- Clamps a 5 mm square carbon tube down onto a plastic seat, in eight places on a toy aircraft. In a ninth it holds two 2 mm wires, side by side.
- Datum: the top of the tube or wires. On each side a boss, 5 to 5.4 mm across, ends 0.2 mm below it. The bosses stand 11 mm apart, with pilot holes for 2 x 8 tapping screws whose heads are 3.8 across.
- In four places a shoulder stands beside the clamp, 4.3 mm along the tube from the screws' line.
- Worst load: 140 N, pulling the tube away from its seat in a hard landing. A foot then takes 19 N, 199 mm out from where the tube's inner end rests, and the clamp is 27 mm out from there: 19 x 199 / 27 = 140.
- The tube must not be drilled or crushed.
- Yearly need: 270,000, all alike.

One flat bar does all nine jobs, so a single tool covers the whole 270,000. It is injection moulded in ABS, 17 x 8 x 2.8 mm, with two 2.2 mm holes at 11 mm pitch.

The tube presses on the middle 5 mm, between the screws. The bending moment there is 70 x (5.5 - 1.25) = 298 N mm, and the section modulus is 8 x 2.8² / 6 = 10.5 mm³. That gives 28 MPa, where ABS bears about 40.

The face on the tube is plain and flat. As the bosses end 0.2 mm lower, tightening the screws loads the tube before the bosses. The flat face also spreads the force over the full 8 mm, so the carbon sees only 140 / (5 x 8) = 3.5 MPa. The outer rim is rounded by 0.4 mm.

The model, in CadQuery:

```python
"""Rod strap."""

import cadquery as cq

STRAP_L = 17
STRAP_W = 8
STRAP_T = 2.8
STRAP_PITCH = 11
ROOT_ROUND = 0.4
BIG_CLEAR = 2.2


def strap_screws():
    """Where a strap's two screws stand, to each side of a rod that runs along x."""
    return [(0, STRAP_PITCH / 2), (0, -STRAP_PITCH / 2)]


def make_rod_strap():
    """z = 0 lies on the rod."""
    return (
        cq.Workplane("XY")
        .rect(STRAP_W, STRAP_L)
        .extrude(STRAP_T)
        .edges("|Z")
        .fillet(STRAP_T)
        .faces(">Z")
        .edges()
        .fillet(ROOT_ROUND)
        .faces(">Z")
        .workplane(origin=(0, 0, 0))
        .pushPoints(strap_screws())
        .hole(BIG_CLEAR)
    )


result = make_rod_strap()
```
